This moving body of a magnetic air cylinder holds a magnet stack around the tube and carries brackets, passing on up to 363 N before the magnets let go. From its middle on the tube's axis, each way: half the stack, 15 mm long and 35.8 mm across; a 14.4 mm bush of 35.94 mm, relieved around 20 mm; 0.15 mm play; a 1.5 mm washer; a 1.5 mm circlip in a 38 mm groove. M5 screws enter 6 mm on 40 × 28 mm, on top and behind. End blocks reach 21.5 mm up and 19.5 mm back; the machine plate is 23.5 mm in front, a rail 21.5 mm below. At stroke end the blocks are 36.9 mm from the middle, with 37 mm rings standing 1.2 mm proud. Underneath go four 1.15 mm pads, with 3.1 × 2.2 mm studs (±25.5, ±9) and 7.8 × 2.3 × 1 mm keys (±29.5, ±9), a 4 × 3 mm magnet (−27.5, −16) and a 45 × 12 × 0.8 mm plate (0, −12). Build 3,000 a year.

A hollow 6063 extrusion brings the outer faces and most of the bore. It is sawn, bored, drilled and anodised.

The contents take 65.1 mm, so 70 mm of length leaves 2.45 mm outside each circlip. Each mouth opens to 38.2 mm and swallows the block's proud ring, so an overrun lands on flat faces.

The top is 22.5 mm above the axis and the sides are 20.5 mm from it. Brackets therefore clear the blocks by 1 mm, and the machine plate is 3 mm away. Around the 36 mm bore, 2.5 mm remains at the sides and 2 mm below.

The M5 holes are tapped 7.2 mm and drilled 8.4 mm. The rear ones open into the bore, over the bushes' reliefs. Top and rear holes meet near one corner. With the rear holes 14 mm above and below the axis, screws that enter 6 mm would touch there, 16.5 mm above the axis, and a top screw slightly too long would stop on the rear one before it clamps. All rear holes therefore sit 0.5 mm lower, 13.5 mm above the axis and 14.5 mm below it. The rear screw then reaches up to 16 mm, so a top screw beside it may enter up to 6.5 mm.

Shallow pockets underneath take pads, magnet and plate. The plate's step is 1 mm deep, so the 0.8 mm plate lies below the surface.

The part in CadQuery (millimetres):

```python
"""Slider body."""

import math
import cadquery as cq

EDGE_BREAK = 0.3
LEAD_ANGLE = 30  # of the bore's mouths, which lead the circlips in
DRILL_ANGLE = 140
M5 = (5, 0.8, 4.2, 5.6)
RAIL_FRONT = -22.5
GROOVE_Y = RAIL_FRONT + 6.5
MAGNETS, MAGNET_T, YOKE_T = 4, 4, 2.8
POLE_PITCH = MAGNET_T + YOKE_T
STACK_L = MAGNETS * POLE_PITCH + YOKE_T
SLIDER_L, SLIDER_W, SLIDER_TOP, SLIDER_FOOT, SLIDER_CHAMFER = 70, 41, 22.5, -20, 1
SLIDER_BORE = 36
SLIDER_MOUTH_D = 38.2  # passes over the attachment ring, so that only the block's flat face can meet the slider
LOAD_PITCH_X, LOAD_PITCH_ACROSS = 40, 28
REAR_LOAD_DROP = 0.5  # keeps the upper rear screws clear of the top screws' ends
LOAD_THREAD_DEPTH, LOAD_DRILL_DEPTH = 7.2, 8.4  # 6 of full thread and its run-out; the rear holes open into the wear ring's relief
BUSH_L = 14.4
END_PLAY = 0.15  # at each end, between bush and washer
SPACER_T = 1.5
CLIP_GROOVE_D, CLIP_GROOVE_W, CLIP_T = 38, 1.65, 1.5  # JIS B 2804 for a bore of 36, whose short lugs clear the tube
CLIP_BACK_X = STACK_L / 2 + BUSH_L + END_PLAY + SPACER_T + CLIP_T
CLIP_X = CLIP_BACK_X - CLIP_GROOVE_W
PAD_Y = 9
STUD_X = 9.5
STUD_HOLE_D, STUD_HOLE_DEPTH = 3, 2.4
HEEL_X, HEEL_L, HEEL_W, HEEL_H, HEEL_PLAY = 5.5, 7.8, 2.3, 1, 0.2
SENSOR_D, SENSOR_L, SENSOR_X, SENSOR_PLAY = 4, 3, 7.5, 0.2  # above the switch groove
SHIELD_L = 45
SHIELD_W = 12
SHIELD_CORNER = 3
SHIELD_Y = -12
SHIELD_PLAY, STEP_DEPTH = 0.2, 1  # the magnets draw the plate into this step, and two pads trap its ends


def chamfered_square(y0, y1, z0, z1, foot, top):
    """The corners of an extruded section, counter-clockwise in y and z."""
    return [(y0 + foot, z0), (y1 - foot, z0), (y1, z0 + foot), (y1, z1 - top), (y1 - top, z1), (y0 + top, z1), (y0, z1 - top), (y0, z0 + foot)]


SLIDER_SECTION = chamfered_square(-SLIDER_W / 2, SLIDER_W / 2, SLIDER_FOOT, SLIDER_TOP, SLIDER_CHAMFER, SLIDER_CHAMFER)
ENDS = (-1, 1)
LOAD_HOLES = [(end * LOAD_PITCH_X / 2, side * LOAD_PITCH_ACROSS / 2) for end in ENDS for side in (end, -end)]
STUD_HOLES = [(end * (SLIDER_L / 2 - STUD_X), side * PAD_Y) for end in ENDS for side in (end, -end)]
HEEL_SLOTS = [(end * (SLIDER_L / 2 - HEEL_X), side * PAD_Y) for end in ENDS for side in (end, -end)]
SENSOR_POCKET = (SENSOR_X - SLIDER_L / 2, GROOVE_Y)


def point_length(d):
    return d / 2 / math.tan(math.radians(DRILL_ANGLE / 2))


def lead_length(d, mouth_d, angle=LEAD_ANGLE):
    """How deep the cone reaches that leads from a mouth into a bore."""
    return (mouth_d - d) / 2 / math.tan(math.radians(angle))


def tapped_hole(thread, thread_depth, drill_depth, pointed=True):
    """What countersink, drill and tap take out below z = 0."""
    major, _, drill, mouth = thread
    tip = drill_depth + (point_length(drill) if pointed else 0)
    return (
        cq.Workplane("XZ")
        .polyline([(0, 0), (0, -tip), (drill / 2, -drill_depth), (drill / 2, -thread_depth), (major / 2, -thread_depth),
                   (major / 2, (major - mouth) / 2), (mouth / 2, 0)])
        .close()
        .revolve(360, (0, 0, 0), (0, 1, 0))
    )


body = (
    cq.Workplane("YZ", origin=(-SLIDER_L / 2, 0, 0))
    .polyline(SLIDER_SECTION)
    .close()
    .extrude(SLIDER_L)
    .faces("<X or >X")
    .edges()
    .chamfer(EDGE_BREAK)
)

# bore with its mouths and circlip grooves
half_bore = [
    (CLIP_X, SLIDER_BORE / 2),
    (CLIP_X, CLIP_GROOVE_D / 2),
    (CLIP_BACK_X, CLIP_GROOVE_D / 2),
    (CLIP_BACK_X, SLIDER_BORE / 2),
    (SLIDER_L / 2 - lead_length(SLIDER_BORE, SLIDER_MOUTH_D), SLIDER_BORE / 2),
    (SLIDER_L / 2, SLIDER_MOUTH_D / 2),
    (SLIDER_L / 2, 0),
]
bore = (
    cq.Workplane("XY")
    .polyline([(-x, r) for x, r in reversed(half_bore)] + half_bore)
    .close()
    .revolve(360, (0, 0, 0), (1, 0, 0))
)
body = body.cut(bore)

# load holes on top, and on the rear face
load_thread = tapped_hole(M5, LOAD_THREAD_DEPTH, LOAD_DRILL_DEPTH)
rear_thread = load_thread.rotate((0, 0, 0), (1, 0, 0), -90)
for x, y in LOAD_HOLES:
    body = body.cut(load_thread.translate((x, y, SLIDER_TOP)))
for x, z in LOAD_HOLES:
    body = body.cut(rear_thread.translate((x, SLIDER_W / 2, z - REAR_LOAD_DROP)))

# seats of the pads, the sensor magnet and the shield plate
underside = cq.Workplane("XY", origin=(0, 0, SLIDER_FOOT))
studs = underside.pushPoints(STUD_HOLES).circle(STUD_HOLE_D / 2).extrude(STUD_HOLE_DEPTH)
heels = (
    cq.Workplane("XY", origin=(0, 0, SLIDER_FOOT))
    .pushPoints(HEEL_SLOTS)
    .slot2D(HEEL_L + HEEL_PLAY, HEEL_W + HEEL_PLAY, 90)
    .extrude(HEEL_H + HEEL_PLAY)
)
sensor = (
    cq.Workplane("XY", origin=(0, 0, SLIDER_FOOT))
    .pushPoints([SENSOR_POCKET])
    .circle((SENSOR_D + SENSOR_PLAY) / 2)
    .extrude(SENSOR_L + SENSOR_PLAY)
)
shield = (
    cq.Workplane("XY", origin=(0, SHIELD_Y, SLIDER_FOOT))
    .rect(SHIELD_L + 2 * SHIELD_PLAY, SHIELD_W + 2 * SHIELD_PLAY)
    .extrude(STEP_DEPTH)
    .edges("|Z")
    .fillet(SHIELD_CORNER + SHIELD_PLAY)
)

result = body.cut(studs).cut(heels).cut(sensor).cut(shield)
```
